On one of its two rails our travelling saw is guided as well as carried. I need the wheel for that rail: four per saw, 24 a year.

All distances are from the rail's middle outwards. A hard steel strip, 450 HB, lies from 65 to 115 mm and stands 15 mm proud. The axle is 62.5 mm above it. The bearing, 50 × 80 × 40 mm, sits from 71 to 111 mm. On the axle, a 60 mm washer lies inside the bearing, and a 76 mm collar begins at 120 mm. A cover passes 82 mm above the axle and at 134 mm to the side.

Each corner has a pair of wheels and carries up to 60 kN. Sideways play should be 1 to 2 mm. Speed is 7 m/min, in grit and water.

The axle's height fixes the tread at 125 mm. It runs from 62 to 116.5 mm, over the full strip. A 145 mm flange follows outside the strip, with 1.5 mm of play. It reaches 10 mm down, so it stays 5 mm above the rail.

When the flange touches, the strip pushes the wheel outwards. The bore therefore has a 9 mm lip at its inner end, which bears on the bearing's ring, and no other stop is needed. The lip's 72 mm opening clears the washer. The 79.98 mm bore holds the ring tightly and clears the collar by 2 mm.

At 30 kN the contact pressure is √(30,000 × 115,000 / (π × 50 × 62.5)) = 590 MPa. If one wheel carries the whole corner it is 840 MPa. So the wheel is turned from C45 and hardened, and its bearing seat is ground afterwards.

CAD program (CadQuery, mm):

```python
"""Wheel. It turns about z; z = 0 is its inner end, 62 mm from the rail's middle, and z runs outwards."""

import cadquery as cq

EDGE = 1  # lead-in chamfer of turned pieces
WHEEL_D = 125
WHEEL_LIP = 9
WHEEL_BORE = [(72, WHEEL_LIP), (79.98, 57)]
WHEEL = ([(WHEEL_D, 54.5), (WHEEL_D, 2.5, 145), (145, 9)], WHEEL_BORE)  # 1.5 of play at each flange


def contour(steps, side):
    """(r, z) along steps of (diameter, length), or cones of (diameter, length, diameter), with a chamfer on each edge that stands out; side is 1 outside, -1 in a bore."""
    radii = [(step[0] / 2, step[::2][-1] / 2) for step in steps]
    points, z = [], 0
    for k, ((start, end), step) in enumerate(zip(radii, steps)):
        first = k == 0 or side * (start - radii[k - 1][1]) > EDGE
        last = k == len(steps) - 1 or side * (end - radii[k + 1][0]) > EDGE
        points += [(start - side * EDGE, z), (start, z + EDGE)] if first else [(start, z)]
        z += step[1]
        points += [(end, z - EDGE), (end - side * EDGE, z)] if last else [(end, z)]
    return list(dict.fromkeys(points))


def turned(outside, bore):
    rim = contour(outside, 1)
    core = contour(bore, -1)
    return cq.Workplane("XZ").polyline(rim + core[::-1]).close().revolve(360, (0, 0), (0, 1))


result = turned(*WHEEL)
```
